- Upper member of a wooden bracket that swings out and props up a balcony table.
- Datum: side of the frame's centre post. The bracket pivots 4 mm from it and folds flat into the frame, where the next post is 273 mm away.
- The bracket's own post, 35 wide and 18 mm thick, meets the arm from below, centred at 25.5 mm. Its tenon is 26.8 x 7.8 mm and 23 mm long.
- A strut 28 mm wide arrives from below at 45 degrees, centred at 233 mm, with an 8 mm dowel standing upright at 225 mm. The dowel needs 16 mm of depth.
- The table's batten presses down with 276 N at 250 mm, level with the arm's upper edge.
- A hinge knuckle 6 mm across and 65 mm long, centred at 164 mm and at that same level, is in the way of the swing.
- Folded, the arm's back meets a steel plate at 253 mm, 8.5 mm above mid-height, and must stay there by itself.
- Outdoors; 10,000 a year.

The arm needs the longest reach that still folds between the posts. It is 266 mm long, which leaves 2 mm at the pivot end and 5 mm at the tip. I use oiled acacia, 35 mm high and 18 mm thick, like the post that it joins.

The load at 250 mm falls on the strut's footprint, so the arm is hardly bent there. The mortise for the post is routed 24 mm deep and leaves 11 mm of wood above it.

The hinge knuckle hangs 3 mm below the arm's upper edge. A relief 6 mm deep and 78 mm long lets the arm swing under it with 3 mm to spare. It ends before the tip, so the batten still bears on the full height.

A blind hole takes the strut's dowel. A pocket 8.1 mm across and 3 mm deep in the back face holds a glued magnet flush, which keeps the folded arm on the plate. The sawn ends are only sanded.

The part in CadQuery (millimetres):

```python
"""Bracket arm. The origin is the arm's middle, 135 mm from the side of the centre post; x runs to the tip, y up and z to the back."""

import cadquery as cq

STOCK = 18  # thickness of most strips
EDGE_R, SANDED = 2, 0.5  # eased edges; the bevel that sanding leaves on a sawn end
BRACKET_TENON = (23, 27, 8)
GLUE_ROOM = 1
TENON_R = 2.5  # corners of tenon and mortise
KNUCKLE_D = 6
HEAVY_KNUCKLE_D = 8
PLATE_PITCH = 15
MAGNET_T = 3
MAGNET_HOLE_D = 8.1
DOWEL_HOLE_D = 8.1
DOWEL_DEPTH = 16
TOP_W = 410
HINGE_X = 173
POST_HEAD = TOP_W + KNUCKLE_D
BRACKET_ARM_L, HEAD_ROOM, PLAY = 266, KNUCKLE_D / 2, 2
BRACKET_W = 35
PIVOT_X = -(STOCK + HEAVY_KNUCKLE_D) / 2
BRACKET_EDGE, BRACKET_HEAD = PIVOT_X - HEAVY_KNUCKLE_D / 2, POST_HEAD - HEAD_ROOM
CORNER_X, CORNER_Z = BRACKET_EDGE - BRACKET_W, BRACKET_HEAD - BRACKET_W  # inside the bracket's corner
BRACKET_POST_X = CORNER_X + BRACKET_W / 2
BRACKET_ARM_X, BRACKET_ARM_Z = -STOCK / 2 - PLAY - BRACKET_ARM_L / 2, CORNER_Z + BRACKET_W / 2
RELIEF_L, RELIEF_DEPTH, RELIEF_AT = 78, 6, BRACKET_ARM_X + HINGE_X  # lets the arm pass under the left hinge
DOWEL_RUN = 182
ARM_DOWEL_AT = BRACKET_ARM_X - CORNER_X + DOWEL_RUN
PLATE_X, PLATE_Z = -262, 419
MAGNET_Z = PLATE_Z - PLATE_PITCH
MAGNET_AT = (BRACKET_ARM_X - PLATE_X, MAGNET_Z - BRACKET_ARM_Z, STOCK / 2)
MORTISE_AT = BRACKET_ARM_X - BRACKET_POST_X


def sawn_strip(length, width, height):
    """A strip whose ends are only sawn and sanded."""
    return (
        cq.Workplane("XY")
        .box(length, width, height)
        .edges("|X")
        .fillet(EDGE_R)
        .faces("<X or >X")
        .edges()
        .chamfer(SANDED)
    )


def mortise(tenon, origin):
    """The routed pocket for a tenon, in the lower edge."""
    length, width, thickness = tenon
    return (
        cq.Workplane("XZ", origin=origin)
        .rect(width, thickness)
        .extrude(-length - GLUE_ROOM)
        .edges("|Y")
        .fillet(TENON_R)
    )


relief = cq.Workplane("XY", origin=(RELIEF_AT, BRACKET_W / 2, 0)).box(RELIEF_L, 2 * RELIEF_DEPTH, STOCK)
dowel_hole = (
    cq.Workplane("XZ", origin=(ARM_DOWEL_AT, -BRACKET_W / 2, 0))
    .circle(DOWEL_HOLE_D / 2)
    .extrude(-DOWEL_DEPTH)
)
magnet_hole = cq.Workplane("XY", origin=MAGNET_AT).circle(MAGNET_HOLE_D / 2).extrude(-MAGNET_T)

arm = (
    sawn_strip(BRACKET_ARM_L, BRACKET_W, STOCK)
    .cut(mortise(BRACKET_TENON, (MORTISE_AT, -BRACKET_W / 2, 0)))
    .cut(relief)
    .cut(dowel_hole)
    .cut(magnet_hole)
)

result = arm
```
